We need the hatch through which the water pump of a floor-washing robot comes out for service. It closes an opening in the flat underside and carries the pump.

Datum: the robot's middle, x forward, and the underside as height 0.
- Opening: x -27 to -0.5, y ±24. Round it is a recess 2 mm deep, x -30.3 to 10.3, y ±27.3.
- The chassis has pilot holes for 2.6 mm thread-forming screws at x 5.3, y ±22.3, each above a round pocket 8.9 mm wide and 3.5 mm deep.
- Pump: 45 g. Its two feet, for 2.2 mm screws, are at x -4, y ±11, with their undersides at height 12.2. Its body's underside is at 4.2, centred on x -17.

The pump and its motor share one housing, so their torque stays inside it. Expect splashes and detergent. 20,000 a year.

The hatch has to fill a shallow recess and hold a light pump at a set height, so one ABS moulding does both jobs.

The plate is 40 x 54 x 2 mm, which leaves 0.3 mm all round and lies level with the underside. Two tapered posts, 4.8 mm at the tip, rise to 12.2 mm under the pump's feet and are cored for the 2.2 mm screws. Two ribs, 12 mm long and 1.4 mm thick, end 0.1 mm below the pump's body, so it can't rock far on its feet.

At the chassis screws the plate is thickened upward to 3.5 mm, in 8.4 mm discs that enter the round pockets. That sinks the heads almost fully; they stand about 0.3 mm proud. Both screws are near the front edge. The pump's 0.44 N acts 22 mm behind them, only 10 N mm, so the rear edge needs no screw.

The part in build123d (millimetres):

```python
"""Pump hatch. X and Y are the brief's; Z starts at the floor, so the underside, the brief's height 0, is at z = 10."""

from functools import cache
from math import acos, radians, sin, tan
from build123d import *

SIDES = (-1, 1)
THIN = 2
DRAFT = 0.6
CLEAR = 2.9
SMALL_PILOT = 1.75
SMALL_BOSS = 4.8
BELLY = 10
PUMP_HATCH = (-30, 10, -27, 27)
PUMP_HATCH_SCREWS = [(5.3, s * 22.3) for s in SIDES]
HATCH_SEAT = BELLY + 1.9
PUMP_X, PUMP_Z, PUMP_SCREWS = -17, 23.2, [(-4, s * 11) for s in SIDES]


def strokes(points, closed=True):
    """Lines through (x, y) corners; (x, y, r) rounds that corner."""
    spots, corners = [Vector(p[0], p[1]) for p in points], []
    for k, p in enumerate(points):
        here = spots[k]
        if len(p) < 3 or not p[2]:
            corners.append([here])
            continue
        back, on = (spots[k - 1] - here).normalized(), (spots[(k + 1) % len(spots)] - here).normalized()
        half = acos(back.dot(on)) / 2
        run = p[2] / tan(half)
        corners.append([here + back * run, here + (back + on).normalized() * (p[2] / sin(half) - p[2]), here + on * run])
    edges = []
    for corner, after in zip(corners, corners[1:] + corners[:closed]):
        if len(corner) == 3:
            edges.append(Edge.make_three_point_arc(*corner))
        if (after[0] - corner[-1]).length > 1e-6:
            edges.append(Edge.make_line(corner[-1], after[0]))
    return edges


def poly(*points):
    return Face(Wire(strokes(points)))


def rect(x0, x1, y0, y1, r=0, grow=0):
    (x0, x1), (y0, y1), r = sorted((x0, x1)), sorted((y0, y1)), r and r + grow
    return poly((x0 - grow, y0 - grow, r), (x1 + grow, y0 - grow, r), (x1 + grow, y1 + grow, r), (x0 - grow, y1 + grow, r))


def rise(face, z0, z1, draft=DRAFT):
    """A prism that has the sketch's size at z0 and narrows toward z1; a negative draft widens it."""
    solid = Solid.extrude(Pos(0, 0, z0) * face.faces()[0], (0, 0, z1 - z0))
    flanks = [f for f in solid.faces() if f.bounding_box().size.Z > 1e-3]
    return solid.draft(flanks, Plane((0, 0, z0), z_dir=(0, 0, z1 - z0)), draft) if draft else solid


def turned(*points, at=(0, 0)):
    """A half section (r, z), revolved about an upright axis."""
    return Pos(*at) * Solid.revolve(Rot(90, 0, 0) * poly(*points), 360, Axis.Z)


def peg(d, z0, z1, at=(0, 0), draft=DRAFT):
    """A round boss of diameter d at z0, narrowing toward z1."""
    return turned((0, z0), (d / 2, z0), (d / 2 - abs(z1 - z0) * tan(radians(draft)), z1), (0, z1), at=at)


def bore(d, z0, z1, at=(0, 0), lead=0):
    """A straight hole, with a lead-in chamfer at z0."""
    way = 1 if z1 > z0 else -1
    mouth = [(d / 2 + lead, z0), (d / 2, z0 + way * lead)] if lead else [(d / 2, z0)]
    return turned((0, z0), *mouth, (d / 2, z1), (0, z1), at=at)


def pilot(d, z0, z1, at):
    """A cored hole for a thread-forming screw: it has a lead-in at z0 and narrows toward z1."""
    way = 1 if z1 > z0 else -1
    return turned((0, z0), (d / 2 + 0.3, z0), (d / 2, z0 + 0.3 * way), (d / 2 - lean(abs(z1 - z0)), z1), (0, z1), at=at)


def cut(*tools):
    add(list(tools), mode=Mode.SUBTRACT)


def lean(height):
    return height * tan(radians(DRAFT))


def pump_hatch_outline(grow=0):
    return rect(*PUMP_HATCH, r=1.5, grow=grow)


def screw_dimples(screws):
    """Sunk seats for the screws of a hatch."""
    add([bore(8.4, BELLY + 1, HATCH_SEAT + 1.6, at) for at in screws])
    cut(*[turned((0, BELLY - 1), (2.8, BELLY - 1), (2.7, HATCH_SEAT), (CLEAR / 2, HATCH_SEAT), (CLEAR / 2, 20), (0, 20), at=at) for at in screws])


@cache
def make_pump_hatch():
    with BuildPart() as hatch:
        extrude(Pos(0, 0, BELLY) * pump_hatch_outline(), THIN, dir=(0, 0, 1))
        add([peg(SMALL_BOSS, PUMP_Z - 1, BELLY + 1, at, -DRAFT) for at in PUMP_SCREWS])
        add([rise(rect(PUMP_X - 6, PUMP_X + 6, y - 0.7, y + 0.7), BELLY + 1, PUMP_Z - 9.1, 0) for y in (-12, 2)])
        screw_dimples(PUMP_HATCH_SCREWS)
        cut(*[pilot(SMALL_PILOT, PUMP_Z - 1, BELLY + THIN, at) for at in PUMP_SCREWS])
        cut(turned((2, BELLY - 1), (3, BELLY - 1), (3, BELLY + 0.4), (2, BELLY + 0.4), at=(-15, 0)))
    return hatch.part


result = make_pump_hatch()
```
